Output plate of a cycloidal reducer: 60 N m from three cranks to the output shaft, plus 12 N m tilting. Datum: face towards the discs, z = 0, shaft side up; angles from crank one. Runs in grease; 300 a year.

- Cranks: 21.6 mm radius at 0, 120, 240°; needle cups 12 × 8, washers 14 × 1.
- Below, two orbiting discs fill 20.3 mm. A second plate beyond them must be tied to this part at 60, 180 and 300°. Its M5 holes, along and across each line: (19, 0), (26, 5.5). Its 5 mm dowels, 10.5 deep here: (26, −5.5) at 60 and 180°. The moving discs leave 5.3 mm free round these points and the lines between them.
- Bearing: 65 bore, z = 0 to 10.
- Oil seal: 70 mm, lip at z = 16, pushed on from above.
- Shaft foot: 60 mm, standing at z = 11; six M5 at (23.5, ±5.5) on those lines, dowel at (17.5, 0) at 60°.
- Top below z = 25.

Bearing, seal, shaft and cranks all refer to one axis, so this is one piece of 42CrMo4. It is turned, with three pillars milled from the stub below the plate. The seal's track is hardened; track, bearing journal and cup are then ground in line, and the crank seats are jig ground.

The pillars are one with the plate, so there is a joint only at their far ends. Each is a rounded triangle, 5 mm of radius drawn round its holes. They also stand under the shaft's screws, whose threads run 10.5 mm deep with their drill points beyond the 11 mm plate.

Crank seats 9.3 mm deep take the needle cups, with a shallow 14.2 mm recess for each washer. A 70 mm shoulder at z = 10 stops the bearing and continues as the seal's track. The rim narrows to 65.8 mm so that the seal slides on. Inside it the 60 mm cup centres the shaft. The floor is relieved 0.5 mm in the middle, so the foot bears near its screws.

CAD program (build123d, mm):

```python
"""Carrier. The output of the reducer. The oil seal runs on its rim, and the output shaft's foot stands in its cup."""

from math import cos, hypot, radians, sin, tan
from build123d import *

PITCH = {3: 0.5, 4: 0.7, 5: 0.8, 6: 1.0, 8: 1.25}  # ISO metric coarse
TAP_DRILL = {3: 2.5, 4: 3.3, 5: 4.2, 6: 5.0, 8: 6.8}
DRILL_POINT = 140
MOUTH = 0.3  # chamfer at the mouth of a hole
EDGE = 0.5  # chamfer of turned edges and lead-ins
MAIN_JOURNAL_PRESS = 0.01
CUP_PRESS = 0.02
DOWN, UP = -1, 1
Z_CARRIER = 147  # height in the whole unit of the face that is z = 0 here
MAIN_BEARING = (65, 85, 10)  # 71813
CRANK_BEARING = (8, 12, 8)  # HK0808, C 2.7 kN, C0 2.75 kN: 660 N at the peak torque; the six last 12000 h at the rated torque and full speed
NEEDLE_BEARING = (12, 16, 10)  # HK1210
OUTPUT_SEAL, SEAL_NOSE_D, SEAL_NOSE_L = (70, 90, 10), 65.8, 5.5  # with its lead-in, DIN 3760
Z_SHAFT = 158  # its foot stands on the carrier
SHAFT_FOOT_D = 60
SHAFT_FOOT_TAP = 10.5
SHAFT_SCREW, SHAFT_DOWEL = (23.5, 5.5), (17.5, 0)  # a pair of M5 over each pillar: at 9 N m each, the six hold 200 N m by friction
DISC_T = NEEDLE_BEARING[2]
DISC_GAP = 0.1
ROOM_H = 2 * DISC_T + 3 * DISC_GAP
MODULE = 0.8
SUN_TEETH = 18
CRANK_TEETH = 36
CRANK_R = MODULE * (SUN_TEETH + CRANK_TEETH) / 2
PILLAR_R = 5
PILLAR_FOOT, PILLAR_SCREW, PILLAR_DOWEL = (19, 0), (26, 5.5), (26, -5.5)  # along and across a pillar's own radius
PILLAR_TAP = 10
DOWEL_D = 5
DOWEL_L = 16
DOWEL_PROUD = 5.5
CARRIER_H, CARRIER_T, CARRIER_RELIEF_D, CARRIER_RELIEF = 23.5, Z_SHAFT - Z_CARRIER, 24, 0.5
WASHER_SEAT_D = 14.2
WASHER_SEAT_DEPTH = 1.1
SEAT_D = CRANK_BEARING[1] - CUP_PRESS
SEAT_DEPTH = 9.3
MAIN_JOURNAL_D = MAIN_BEARING[0] + MAIN_JOURNAL_PRESS


def polar(r, angle, centre=(0, 0)):
    return centre[0] + r * cos(radians(angle)), centre[1] + r * sin(radians(angle))


def on_circle(d, count, start=0, centre=(0, 0)):
    return [polar(d / 2, start + 360 * k / count, centre) for k in range(count)]


def turned_by(point, angle):
    return polar(point[1], angle + 90, polar(point[0], angle))


def on_pillars(point):
    return [turned_by(point, angle) for angle in PILLAR_ANGLES]


PILLAR_ANGLES = (60, 180, 300)
PILLAR_HOLES = on_pillars(PILLAR_FOOT) + on_pillars(PILLAR_SCREW)
PILLAR_DOWELS = on_pillars(PILLAR_DOWEL)[:2]  # so the second plate goes on in one position only
SHAFT_SCREWS = on_pillars(SHAFT_SCREW) + on_pillars((SHAFT_SCREW[0], -SHAFT_SCREW[1]))
SHAFT_DOWELS = on_pillars(SHAFT_DOWEL)[:1]
CRANKS = on_circle(2 * CRANK_R, 3)


def at(points, z):
    return Locations(*[(x, y, z) for x, y in points])


def chamfered(rows):
    """Rows are the corners of a turned section: (diameter, z), or (diameter, z, chamfer)."""
    points = []
    for k, (d, z, *chamfer_size) in enumerate(rows):
        if not chamfer_size:
            points.append((d, z))
            continue
        for d2, z2, *_ in (rows[k - 1], rows[(k + 1) % len(rows)]):
            share = chamfer_size[0] / hypot((d2 - d) / 2, z2 - z)
            points.append((d + (d2 - d) * share, z + (z2 - z) * share))
    return points


def half_section(rows):
    with BuildSketch(Plane.XZ) as sketch:
        Polygon(*[(d / 2, z) for d, z in chamfered(rows)], align=None)
    return sketch.sketch


def hole(rows, way):
    """Cuts a hole of these (diameter, depth) steps at the current places."""
    section = Face(Wire.make_polygon([(d / 2, 0, way * depth) for d, depth in [(0, 0), *rows]]))
    add(Solid.revolve(section, 360, Axis.Z), mode=Mode.SUBTRACT)


def mouth_rows(d, mouth):
    return [(d + 2 * mouth, 0), (d, mouth)] if mouth else [(d, 0)]


def point_rows(d, depth, angle=DRILL_POINT):
    return [(d, depth), (0, depth + d / 2 / tan(radians(angle / 2)))]


def plain_hole(d, depth, way=DOWN, mouth=MOUTH):
    hole([*mouth_rows(d, mouth), (d, depth), (0, depth)], way)


def drilled_depth(size, depth):
    return depth + 3 * PITCH[size]


def tapped_hole(size, depth, way=DOWN, mouth=MOUTH):
    hole([*mouth_rows(size, mouth), (size, depth), (TAP_DRILL[size], depth), *point_rows(TAP_DRILL[size], drilled_depth(size, depth))], way)


def dowel_hole(d, depth, way):
    hole([*mouth_rows(d, MOUTH), (d, depth), (d - 0.2, depth), *point_rows(d - 0.2, depth + 1)], way)


def crank_seat(way):
    plain_hole(WASHER_SEAT_D, WASHER_SEAT_DEPTH, way)
    hole([(SEAT_D + 2 * MOUTH, 0), (SEAT_D + 2 * MOUTH, WASHER_SEAT_DEPTH), (SEAT_D, WASHER_SEAT_DEPTH + MOUTH), (SEAT_D, SEAT_DEPTH), (0, SEAT_DEPTH)], way)


def pillar_outlines(r):
    """The carrier's three pillars, with a radius of r round their holes."""
    with BuildSketch() as pillar:
        Polygon(PILLAR_FOOT, PILLAR_DOWEL, PILLAR_SCREW, align=None)
        offset(amount=r)
    with BuildSketch() as sketch:
        with PolarLocations(0, len(PILLAR_ANGLES), PILLAR_ANGLES[0]):
            add(pillar.sketch)
    return sketch.sketch


CARRIER_SECTION = [
    (0, CARRIER_T - CARRIER_RELIEF), (CARRIER_RELIEF_D, CARRIER_T - CARRIER_RELIEF), (CARRIER_RELIEF_D, CARRIER_T),
    (SHAFT_FOOT_D, CARRIER_T), (SHAFT_FOOT_D, CARRIER_H, EDGE), (SEAL_NOSE_D, CARRIER_H), (OUTPUT_SEAL[0], CARRIER_H - SEAL_NOSE_L),
    (OUTPUT_SEAL[0], MAIN_BEARING[2]), (MAIN_JOURNAL_D, MAIN_BEARING[2]), (MAIN_JOURNAL_D, 0, EDGE), (0, 0)]

with BuildPart() as carrier:
    revolve(half_section(CARRIER_SECTION), Axis.Z)
    extrude(pillar_outlines(PILLAR_R), ROOM_H, dir=(0, 0, -1))
    with at(CRANKS, 0):
        crank_seat(UP)
    with at(PILLAR_HOLES, -ROOM_H):
        tapped_hole(5, PILLAR_TAP, UP)
    with at(PILLAR_DOWELS, -ROOM_H):
        dowel_hole(DOWEL_D, DOWEL_L - DOWEL_PROUD, UP)
    with at(SHAFT_SCREWS, CARRIER_T):
        tapped_hole(5, SHAFT_FOOT_TAP)
    with at(SHAFT_DOWELS, CARRIER_T):
        dowel_hole(DOWEL_D, DOWEL_L - DOWEL_PROUD, DOWN)

result = carrier.part
```
